The cabin of a hospital robot stands on four legs above its chassis. The open gap between them lets a scanner look out.

What each leg meets:
- below, a 3.04 mm steel plate with a 6.6 mm hole, screwed from underneath;
- above, a 1.9 mm steel beam with a 7 mm hole, screwed from on top, its underside 79 mm over the plate;
- two of the four pass through 21 mm holes in a plastic tray, which they must not touch.

M6 x 16 screws are used throughout the chassis. Cabin and load weigh 70 kg, about 175 N a leg; somebody leaning on the screen adds or takes off 200 N, and hard braking pushes each leg sideways with 35 N. All four must be of one length, or the cabin rocks and its door seams go uneven. The air is damp at times. Yearly need: 4,000.

A plain round bar with a thread in each end does this job. The loads are small: 35 N over the full 79 mm is 2.8 N m, on a section of 679 mm3 only 4 MPa. What counts is length and squareness, so the leg is sawn from 6061-T6 bar and both ends are faced on a lathe. Bare 6061 stands the damp air.

The bar is 19.05 mm, a stock size that needs no turning outside. It leaves 6.5 mm of metal round the M6 thread, gives the plate and the beam a broad seat, and clears the tray's 21 mm hole by about 1 mm all round.

The threads are 17 mm deep. An M6 x 16 screw reaches 13 mm in through the plate and 14 mm through the beam, more than twice its diameter, as aluminium wants, and never bottoms. A 0.5 mm chamfer at each end keeps burrs off the seats.

The model, in build123d:

```python
"""Cabin leg."""

import math
from build123d import *

POST_D = 19.05
LEG_L = 79
POST_THREAD = 17
POST_CHAMFER = 0.5


def tan(degrees):
    return math.tan(math.radians(degrees))


def outline(plane, corners, radius=0, grow=0):
    """A polygon, grown all round; a corner may bring a radius of its own as a third number."""
    points = [Vector(*c[:2]) for c in corners]
    hand = math.copysign(1, sum(a.cross(b).Z for a, b in zip(points, points[1:] + points[:1])))
    moved, radii = [], []
    for k, p in enumerate(points):
        a, b = (p - points[k - 1]).normalized(), (points[(k + 1) % len(points)] - p).normalized()
        moved.append(p + Vector(a.Y + b.Y, -a.X - b.X) * (hand * grow / (1 + a.dot(b))))
        r = corners[k][2] if len(corners[k]) > 2 else radius
        radii.append(r and r + grow * math.copysign(1, hand * a.cross(b).Z))
    with BuildSketch(plane) as sketch:
        Polygon(*(moved if hand > 0 else moved[::-1]), align=None)
        for p, r in zip(moved, radii):
            if r > 0:
                fillet(sketch.vertices().sort_by_distance(p)[0], r)
    return sketch.sketch


def bore(d, deep, thread=None, thread_deep=0):
    """A drilled hole that runs down from z = 0, with its point; tapped at its mouth."""
    mouth = [(thread / 2, 0), (thread / 2, -thread_deep), (d / 2, -thread_deep)] if thread else [(d / 2, 0)]
    return turned([(0, 0), *mouth, (d / 2, -deep), (0, -deep - d / 2 / tan(59))])


def turned(profile):
    """A solid of revolution about z from (radius, z) corners."""
    with BuildPart() as body:
        revolve(outline(Plane.XZ, profile), Axis.Z)
    return body.part


def post_profile(length):
    r, c = POST_D / 2, POST_CHAMFER
    return [(0, 0), (r - c, 0), (r, c), (r, length - c), (r - c, length), (0, length)]


profile = post_profile(LEG_L)

hole = bore(5, POST_THREAD + 3, 6, POST_THREAD)
with BuildPart() as bar:
    add(turned(profile))
    add([Pos(0, 0, profile[-1][1]) * hole, Rot(180, 0, 0) * hole], mode=Mode.SUBTRACT)

result = bar.part
```
